The forearm links a robot's elbow to its wrist. Datum: the wrist axis; x runs toward the elbow, y across (mm).

- Elbow: reducer ring, 80 diameter, seated at x = 163; eight M3 screws on a 74 circle. A lead tube lies on its axis: flange 38 × 3, nose 19, two M3 on a 27 circle.
- Wrist: hub 74 wide; turning 120° each way, it reaches x = 67.
- Wrist reducer: flange 62, seated at y = -45, body 49; eight M3 on a 56 circle.
- Bearing stub: pilot 43, flange 56, seated at y = 50; four M3 on a 50 circle.
- Motor: 40 square, 95 long, parallel to the wrist axis at x = 121.5, sliding 1.5 each way. Its plate, 44 × 64, seats at y = -44, on four M4 spaced 20 along x and 54 in height.
- Belt and leads run outside, under two covers that join at y = ±55. A clamp holds the leads at x = 84, y = 55, by two M3 spaced 50 in height.
- User socket: M12 × 1, on top, at x = 112, y = 28.
- Peak loads: 50 N m bending at the root, 24 N m twist, 23 N m about the wrist axis.
- IP54, knocks; 300 a year.

A fork with a motor room in its root is hollow in two directions. Sand casting in A356 makes it with two cores, one for the motor bay and one through both prongs. It is then milled on four sides and painted.

The fork is 77 mm wide inside, 1.5 mm clear of the hub on each side. Its floor lies at x = 89, well outside the wrist's swing. Behind a 7 mm wall the motor bay runs from x = 96 to 155, and the 10 mm root wall takes the reducer ring's screws.

The prongs are 16.5 mm thick, to seat reducer and stub. Between the seats and the root they are pocketed 11.5 mm deep to save weight, which leaves a 5 mm web with rims. Against bending in its own plane one prong still has a section modulus of about 12,800 mm³, so even the root's 50 N m on it alone would give only 3.9 MPa there.

A lip 4 mm thick at the root stands out to y = ±74. It shields the covers' ends and lets screws hold them from behind.

The model, in FreeCAD:

```python
"""Forearm."""

import math

import FreeCAD as App
import Part
from FreeCAD import Vector

DRAFT = math.tan(math.radians(1.1))
STOCK, PRINT = 2.5, 25  # machining stock; length of a core print
FRAME_40_SIDE = 40
HAT_J4_OUTER, HAT_J4_OUTER_CIRCLE, HAT_J4_OUTER_COUNT = 80, 74, 8
SQUARE_EIGHT = tuple(45 * k for k in range(8))
CUP_17_FLANGE, CUP_17_BODY, CUP_17_CIRCLE = 62, 49, 56
PITCH = {3: 0.5}
CLEAR = {3: 3.4}  # ISO 273
COUNTERSINK = 6.9  # ISO 10642 M3
TICK_DEEP = 0.8  # of a milled zero mark
PILOT = 2
ELBOW_HALF = 46
FORE_R, FORE_HALF, FORE_SWELL, FORE_END, FORE_LIP, FORE_IN, FORE_GAP = 39, 42.5, 110, 165, 4, 38.5, 89
FORE_LAND, FORE_OUT = 55, 74
FORE_RIM = 64
FORE_SCREWS, USER_SOCKET = [(-11.5, 32.5), (-11.5, -32.5)], (112, 28)
LIP_SCREWS, FORE_ROOM, FORE_CLAMP_AT = (62, 25), (96, 155, 39, 37), 84
PRONG_POCKETS, PRONG_POCKET = {1: [(36, 90)], -1: [(-76, -35)]}, (30, 11.5)  # from, to on the near and the far side; half height, depth
J5_CENTRES = 121.5
J5_MOTOR_AT = 44
J5_SEAT = 45
J5_STUB_SEAT = 50
WRIST_HALF = 37
PLATE_40_LONG, PLATE_40_WIDE, PLATE_40_SLOTS = 44, 64, (10, 27)
J5_STUB_OUTSIDE, J5_STUB_REACH, J5_STUB_FLANGE = 42, J5_STUB_SEAT - WRIST_HALF, 56
J5_STUB_CIRCLE, J5_STUB_TURNS = 50, (45, 135, 225, 315)
J4_SLEEVE_RECESS, J4_SLEEVE_WAY, J4_SLEEVE_CIRCLE = 38, 19, 27  # way: the bore of the link behind the flange, which a nose may line
SLEEVE_FLANGE = 3
FLAT_CLAMP_SCREWS = 25


def chain(circles, height, inset=0.0):
    """A closed outline that runs counter-clockwise round circles (x, y, r) and along their tangents."""
    ring = [(Vector(x, y, height), r - inset) for x, y, r in circles]
    normals = []
    for (a, ra), (b, rb) in zip(ring, ring[1:] + ring[:1]):
        way = b - a
        normals.append(math.atan2(way.y, way.x) - math.acos(max(-1, min(1, (ra - rb) / way.Length))))

    def on(k, turn):
        return ring[k][0] + Vector(math.cos(turn), math.sin(turn), 0) * ring[k][1]

    edges = []
    for k in range(len(ring)):
        a, b = normals[k - 1], normals[k]
        sweep = (b - a) % math.tau
        edges.append(Part.Arc(on(k, a), on(k, a + sweep / 2), on(k, b)).toShape())
        edges.append(Part.LineSegment(on(k, b), on((k + 1) % len(ring), b)).toShape())
    return Part.Wire(edges)


def corners(points, r):
    """The circles that round a counter-clockwise polygon; a point may carry its own radius."""
    out = []
    for before, p, after in zip(points[-1:] + points[:-1], points, points[1:] + points[:1]):
        at = Vector(p[0], p[1], 0)
        a = (at - Vector(before[0], before[1], 0)).normalize()
        b = (Vector(after[0], after[1], 0) - at).normalize()
        size = p[2] if len(p) > 2 else r
        centre = at + (b - a).normalize() * (size / math.sqrt((1 + a.dot(b)) / 2))
        out.append((centre.x, centre.y, size))
    return out


def box_outline(x0, y0, x1, y1, r):
    return corners([(x0, y0), (x1, y0), (x1, y1), (x0, y1)], r)


WAYS = {
    "+X": (Vector(0, 1, 0), Vector(1, 0, 0)),
    "+Y": (Vector(-1, 0, 0), Vector(0, 1, 0)),
    "-Y": (Vector(1, 0, 0), Vector(0, -1, 0)),
    "+Z": (Vector(1, 0, 0), Vector(0, 0, 1)),
}
ORIGIN, CENTRE = (0, 0, 0), [(0, 0)]


def side(way, level, centre=ORIGIN):
    """The plane that looks along way, so far from a joint's centre."""
    across, out = WAYS[way]
    return App.Placement(Vector(*centre) + out * level, App.Rotation(across, out.cross(across), out, "ZXY"))


XY, XZ = side("+Z", 0), side("-Y", 0)


def stack(circles, levels, plane=XY):
    """A body with straight flanks through one outline at levels (height on the plane, inset)."""
    loft = Part.makeLoft([chain(circles, height, inset) for height, inset in levels], True, True)
    return loft.transformed(plane.toMatrix())


def prism(circles, a, b, plane=XY):
    return Part.Face(chain(circles, a)).extrude(Vector(0, 0, b - a)).transformed(plane.toMatrix())


def drafted(circles, half):
    """A body that tapers both ways from its parting plane."""
    return stack(circles, [(-half, half * DRAFT), (0, 0), (half, half * DRAFT)])


def through(outlines):
    """A body with straight flanks through (height, circles) outlines."""
    return Part.makeLoft([chain(circles, height) for height, circles in outlines], True, True)


def lathe(points):
    """A body of revolution about Z, from (radius, height) points."""
    outline = Part.makePolygon([Vector(r, 0, z) for r, z in points + points[:1]])
    return Part.Face(outline).revolve(Vector(0, 0, 0), Vector(0, 0, 1), 360)


def circle(d, turns):
    """Points on a bolt circle: so many, evenly from half a step, or at these angles."""
    if isinstance(turns, int):
        turns = [(k + 0.5) * 360 / turns for k in range(turns)]
    return [(d / 2 * math.cos(math.radians(a)), d / 2 * math.sin(math.radians(a))) for a in turns]


def four(x, y):
    return [(i * x, k * y) for i in (-1, 1) for k in (-1, 1)]


def places(tool, plane, points):
    """Copies of a tool at points on a plane."""
    return Part.makeCompound([
        tool.transformed((plane * App.Placement(Vector(x, y, 0), App.Rotation())).toMatrix()) for x, y in points])


def rounded(solid, r):
    """A core that lies along Y, with the edges of its ends filleted."""
    return solid.makeFillet(r, [e for e in solid.Edges if e.BoundBox.YLength < 0.01])


POINT = math.tan(math.radians(20))  # a carbide drill's point
OVER = 0.2  # how far a tool stands out of the metal


def facing(plane, box, above=2 * STOCK + 2):
    x0, y0, x1, y1 = box
    return Part.makeBox(x1 - x0, y1 - y0, above + OVER, Vector(x0, y0, 0)).transformed(plane.toMatrix())


def pocket(plane, circles, depth):
    return prism(circles, -depth, OVER, plane)


def bore(plane, d, depth, at=CENTRE, lead=0):
    r = d / 2
    mouth = [(r, -lead), (r + lead, 0), (r + lead, OVER)] if lead else [(r, OVER)]
    return places(lathe([(0, -depth), (r, -depth)] + mouth + [(0, OVER)]), plane, at)


def seat(plane, d, depth, lead=0.5):
    """An H7 bore with its lead-in."""
    return bore(plane, d, depth, lead=lead)


def zero_mark(plane, start, end, depth=TICK_DEEP):
    """A V groove of 90 degrees."""
    top = 1.5 + OVER
    half = depth + top
    return stack([(*start, half), (*end, half)], [(0.04 - depth, half - 0.04), (top, 0)], plane)


def countersunk(plane, at, depth):
    return bore(plane, CLEAR[3], depth, at, (COUNTERSINK - CLEAR[3]) / 2)


def tapped(plane, at, m, depth, blind=True):
    if not blind:
        return bore(plane, m, depth, at)
    r, core = m / 2, (m - PITCH[m]) / 2
    end = -depth - 3 * PITCH[m]  # how deep the full diameter of the drill goes
    tool = lathe([(0, end - core * POINT), (core, end), (core, -depth), (r, -depth), (r, OVER), (0, OVER)])
    return places(tool, plane, at)


J5_MOTOR, LIP_AT = (J5_CENTRES, 0, 0), FORE_END - FORE_LIP
J5_PLATE_SCREWS = four(*PLATE_40_SLOTS)


def fore_outline(end, r):
    """The forearm from the side: round at the wrist, swelling a little toward its root."""
    half = FORE_HALF
    flank = corners([(0, -FORE_R), (FORE_SWELL, -half, 300), (end, -half), (end, half), (FORE_SWELL, half, 300), (0, FORE_R)], r)
    return [(0, 0, FORE_R), *flank[1:-1]]


def forearm_casting():
    land, far = FORE_LAND + STOCK, FORE_HALF + 4
    rim = FORE_RIM

    def cover_place(z, way):
        """What is left free for a cover, between the land and the lip."""
        lean = abs(z) * DRAFT
        y = sorted((way * (land + 0.5 - lean), way * 100))
        return box_outline(-FORE_R - 15, y[0], LIP_AT - STOCK + lean, y[1], 2)

    def gap(z):
        lean = abs(z) * DRAFT
        return box_outline(-FORE_R - 15, -FORE_IN - lean, FORE_GAP + lean, FORE_IN + lean, 5)

    body = stack(fore_outline(FORE_END + 25, 12), [(-FORE_OUT - 2, 10), (-rim, 0), (rim, 0), (FORE_OUT + 2, 10)], XZ)
    body = body.common(drafted(box_outline(-FORE_R - 10, -FORE_OUT - 0.4, FORE_END + STOCK + 0.5, FORE_OUT + 0.4, 2), far))
    for way in (1, -1):
        body = body.cut(through([(z, cover_place(z, way)) for z in (-far, 0, far)]))
    return body.cut(through([(z, gap(z)) for z in (-far, 0, far)]))


def forearm_prints():
    out, half = FORE_LAND + PRINT, FRAME_40_SIDE / 2
    return [
        drafted(box_outline(J5_CENTRES - half - 3, -out, J5_CENTRES + half + 3, -25, 3), half + 1.5),
        drafted(box_outline(FORE_ROOM[0] + 2, 25, FORE_ROOM[1] - 3, out, 3), 30)]


def forearm_core():
    """The bay of the J5 motor."""
    x0, x1, y, z = FORE_ROOM
    return [
        rounded(prism(box_outline(x0, -z, x1, z, 4), -y - 6, y - 6, XZ), 2),
        rounded(prism(box_outline(x1 - 12, -z + 0.5, x1 - 0.2, z - 0.5, 3), 0, y + 0.5, XZ), 2),
        *forearm_prints()]


def fore_side(way, hand):
    if hand > 0:
        box = (-FORE_R - 4, -FORE_HALF - 3, LIP_AT, FORE_HALF + 3)
    else:
        box = (-LIP_AT, -FORE_HALF - 3, FORE_R + 4, FORE_HALF + 3)
    land, (half, deep) = side(way, FORE_LAND), PRONG_POCKET
    return [
        facing(land, box, FORE_OUT - FORE_LAND + 2),  # cover land
        tapped(land, [(hand * x, z) for x, z in FORE_SCREWS], 3, 8),  # cover screws
        *[pocket(land, box_outline(a, -half, b, half, 6.5), deep) for a, b in PRONG_POCKETS[hand]]]  # lightening pocket


FOREARM_NEAR = [
    *fore_side("-Y", 1),
    # motor plate bed
    pocket(side("-Y", FORE_LAND, J5_MOTOR),
           box_outline(-PLATE_40_LONG / 2 - 3, -PLATE_40_WIDE / 2 - 1, PLATE_40_LONG / 2 + 3, PLATE_40_WIDE / 2 + 1, 5.5),
           FORE_LAND - J5_MOTOR_AT),
    # motor plate screws
    tapped(side("-Y", J5_MOTOR_AT, J5_MOTOR), J5_PLATE_SCREWS, 4, J5_MOTOR_AT - FORE_ROOM[2] + 6.5, blind=False),
    # reducer pilot, way and screws
    seat(side("-Y", FORE_LAND), CUP_17_FLANGE, FORE_LAND - J5_SEAT),
    bore(side("-Y", J5_SEAT), CUP_17_BODY + 1, J5_SEAT - FORE_IN + 1, lead=0.4),
    tapped(side("-Y", J5_SEAT), circle(CUP_17_CIRCLE, SQUARE_EIGHT), 3, J5_SEAT - FORE_IN + 1, blind=False)]
FOREARM_FAR = [
    *fore_side("+Y", -1),
    # stub recess, pilot and screws
    bore(side("+Y", FORE_LAND), J5_STUB_FLANGE + 1, FORE_LAND - J5_STUB_SEAT, lead=0.5),
    seat(side("+Y", J5_STUB_SEAT), J5_STUB_OUTSIDE + 1, J5_STUB_REACH),
    tapped(side("+Y", J5_STUB_SEAT), circle(J5_STUB_CIRCLE, J5_STUB_TURNS), 3, J5_STUB_REACH, blind=False),
    # cable clamp
    tapped(side("+Y", FORE_LAND), [(-FORE_CLAMP_AT, way * FLAT_CLAMP_SCREWS) for way in (1, -1)], 3, 6.5)]
FOREARM_ROOT = [
    # root
    facing(side("+X", FORE_END), (-FORE_OUT - 3, -FORE_HALF - 3, FORE_OUT + 3, FORE_HALF + 3)),
    # J4 flexspline
    seat(side("+X", FORE_END), HAT_J4_OUTER, PILOT, lead=0.4),
    # sleeve flange
    bore(side("+X", FORE_END - PILOT), J4_SLEEVE_RECESS, SLEEVE_FLANGE, lead=0.4),
    # harness way
    bore(side("+X", FORE_END - PILOT - SLEEVE_FLANGE), J4_SLEEVE_WAY, FORE_END - FORE_ROOM[1] - 4, lead=0.4),
    # sleeve screws
    tapped(side("+X", FORE_END - PILOT - SLEEVE_FLANGE), circle(J4_SLEEVE_CIRCLE, (90, 270)), 3, FORE_END - FORE_ROOM[1] - 4, blind=False),
    # J4 ring screws
    tapped(side("+X", FORE_END - PILOT), circle(HAT_J4_OUTER_CIRCLE, HAT_J4_OUTER_COUNT), 3, FORE_END - PILOT - FORE_ROOM[1] + 2, blind=False),
    zero_mark(side("+X", FORE_END), (3 - ELBOW_HALF, 0), (-10 - ELBOW_HALF, 0)),  # J4
    countersunk(side("+X", FORE_END), four(*LIP_SCREWS), FORE_LIP + 0.5)]  # the cones hold each cover at its height over the gasket
FOREARM_TOP = [
    tapped(side("+Z", FORE_HALF), [USER_SOCKET], 12, FORE_HALF - FORE_ROOM[3] + 0.5, blind=False),  # user socket
    zero_mark(side("+Z", FORE_R), (0, 1 - FORE_IN), (0, -FORE_IN - 7))]  # J5

forearm = forearm_casting()
for tool in forearm_core() + FOREARM_ROOT + FOREARM_NEAR + FOREARM_FAR + FOREARM_TOP:
    forearm = forearm.cut(tool)

result = forearm.removeSplitter()
Part.show(result)
```
